- Pivot for a corkscrew's worm, and the only thing that ties the worm to the handle. The same piece also carries the handle's spring, so two go into each tool: 600,000 a year.
- Joins two hardened plates, each 1 mm thick with a 2.3 mm hole, and must keep them 2.4 mm apart.
- The worm's eye, 3.1 mm in bore and 2.3 mm thick, must turn freely on it.
- Cork pull 450 N plus a spring force of up to 250 N, both across the axis and in the same direction.
- The folding lever's cheeks pass 1 mm above each plate's outer face.
- Exposed to wine and rinsing.

Spinning over a plain pin would squeeze the plates on to the worm. This pin therefore has a body 3 mm across and 2.4 mm long, whose shoulders keep the slot open however hard the ends are set. The worm turns on that body with 0.1 mm of play.

The ends are 2.3 mm and fill the plates' holes. They are the weakest section, in double shear: 700 / (2 × 4.15) = 84 MPa, modest for cold-headed 304. That grade is also soft enough to spin over at both ends and needs no coating.

The heads are 3.5 mm across but only 0.7 mm high, so the lever's cheeks pass 0.3 mm above them.

The part in CadQuery (millimetres):

```python
"""Worm rivet. The spring's rivet is the same."""

import cadquery as cq

JOURNAL_D = 3
SPIGOT_D = 2.3
PLATE_T = 1
SLOT = 2.4
HANDLE_T = SLOT + 2 * PLATE_T
HEAD_D = 3.5
LOW_HEAD_H = 0.7  # the heads that pass under the lever's cheeks
shank_d = SPIGOT_D
grip = HANDLE_T
head_h = LOW_HEAD_H
shoulder = True

rivet = cq.Workplane("XY").cylinder(grip, shank_d / 2)
if shoulder:
    rivet = rivet.union(cq.Workplane("XY").cylinder(SLOT, JOURNAL_D / 2))

head = (
    cq.Workplane("XY")
    .workplane(offset=grip / 2)
    .circle(HEAD_D / 2)
    .extrude(head_h)
    .faces(">Z")
    .edges()
    .fillet(0.9 * head_h)
)
rivet = rivet.union(head).union(head.mirror("XY"))

result = rivet
```
